A harvester head hangs from a hydraulic rotator, and this piece joins the rotator's flange to four upright ribs below; 60 are needed a year. Measured from the rotator's axis, the flange is 200 mm across, has a spigot 79.6 mm in diameter and 8 mm deep, and takes six M16 bolts on a 164 mm circle, two of them on the fore-and-aft line; the ribs are 19 mm thick, start 20 mm before and 64 mm behind the axis, and run from 24 to 146 mm out on each side, where they rise and limit the width. Head and tree pull with 21.4 kN, the rotator turns with up to 2.5 kNm, and the piece works outdoors in mud and snow.

The piece has to spread six bolts onto four ribs, so a flat plate is enough. It is laser-cut from 19 mm S355, which welds well to the ribs.

The torque puts 2,500 / (6 × 0.082) = 5.1 kN sideways on each bolt, and the hanging load adds 3.6 kN of pull. The bolt holes are 17.5 mm. An 80 mm hole takes the spigot with 0.4 mm of play and centres the rotator.

The plate is 216 mm long, so it supports the whole 200 mm flange. It is 286 mm wide and ends 3 mm short of where the ribs rise. Towards both ends it narrows, since there is no rib to reach there, but its slanted edges still stay outside the flange.

The part in CadQuery (millimetres):

```python
"""Adapter top."""

import cadquery as cq

T19 = 19.05
CLEAR = {3: 3.4, 4: 4.5, 6: 6.6, 8: 9, 10: 11, 12: 13.5, 16: 17.5}
ROTATOR_SCREWS = 82


def both_sides(half):
    """A half outline and its mirror image."""
    return [*half, *((x, -y) for x, y in reversed(half))]


plate = (
    cq.Workplane("XY")
    .polyline(both_sides([(-108, 60), (-45, 143), (88, 143), (108, 60)]))
    .close()
    .extrude(T19)
)
plate = plate.edges("|Z and (<Y or >Y)").fillet(14)
plate = plate.edges("|Z and (<X or >X)").fillet(30)

plate = plate.faces(">Z").workplane(origin=(0, 0, T19)).hole(2 * 40)
plate = (
    plate.faces(">Z")
    .workplane(origin=(0, 0, T19))
    .polarArray(ROTATOR_SCREWS, 0, 360, 6)
    .hole(CLEAR[16])
)

result = plate
```
